- Leads suction helium and oil through the wall of a sealed compressor capsule into its pump cylinder, and keeps the hot discharge gas around it out.
- All places are radii from the capsule's axis, in mm, along one radial line.
- Cast-iron cylinder: a seat of 16 bore from 54 to the rim at 66.45; inside that, a 13 bore.
- Steel collar, welded in the capsule's wall: 20 bore, from 67 to 84.
- Copper standpipe, 16 x 1.5: its straight end starts at 69, and its bend begins at 88.
- The liner goes in from outside, through the collar, once the pump is in place.
- Up to 24 bar in the capsule, about 8 bar in the liner. The joints to collar and standpipe must be helium-tight for life.
- Flow 1.93 l/s: the pump takes in 34 cm³ a turn at 3400 rpm. 400 a year.

Two kinds of joint meet in this short tube: a tight seat in cast iron, and two brazed joints. If the copper standpipe were driven into the cylinder itself, the torch would soften it and loosen the seat. The liner is therefore turned from S355 bar, and copper-plated for brazing.

- **Nose:** 16.05 across for the 16 seat, so it is pressed in with 0.05 interference. A taper from 15.4 over the first 2 leads it in. The shoulder comes up to the cylinder's rim with the tip still 1 off the seat's floor.
- **Body:** 19.85 across, which leaves the braze a gap of 0.075 all round in the collar.
- **Outer end:** a socket, 16.1 across and 18 deep, takes the standpipe. The liner ends at radius 87, just before the tube bends. Both joints are brazed from there, about 20 from the pressed seat.
- **Bore:** 13, like the standpipe and the cylinder, so the flow is nowhere narrowed. 1.93 l/s through 133 mm² is 14.5 m/s.

The part in OpenSCAD (millimetres):

```openscad
// Suction liner. Its steel nose is driven into the cylinder. Collar and standpipe are brazed to its outer end, away from that seat.
// z = 0 is the nose's tip, at radius 55 from the capsule's axis, and z runs outward.

$fn = 96;
eps = 0.01;

SOCKET_58 = 16.1;
SUCTION_D = 13;
SUCTION_SEAT_D = 16;
INTAKE_NOSE = [SUCTION_SEAT_D + 0.05, 11.5];
INTAKE_BODY = [19.85, 20.5];
INTAKE_LEAD = [15.4, 2];
INTAKE_SOCKET = 18;
INTAKE_L = INTAKE_NOSE[1] + INTAKE_BODY[1];

nose = INTAKE_NOSE[0];
shoulder = INTAKE_NOSE[1];
body = INTAKE_BODY[0];
tip = INTAKE_LEAD[0];
lead = INTAKE_LEAD[1];

// An outline of [radius, z] revolved about z.
module turned(points) {
    rotate_extrude() polygon(points);
}

difference() {
    turned([
        [0, 0], [tip / 2, 0], [nose / 2, lead], [nose / 2, shoulder],
        [body / 2, shoulder], [body / 2, INTAKE_L], [0, INTAKE_L]
    ]);
    translate([0, 0, -eps])
        cylinder(d = SUCTION_D, h = INTAKE_L + 2 * eps);
    translate([0, 0, INTAKE_L - INTAKE_SOCKET])
        cylinder(d = SOCKET_58, h = INTAKE_SOCKET + eps);
}
```
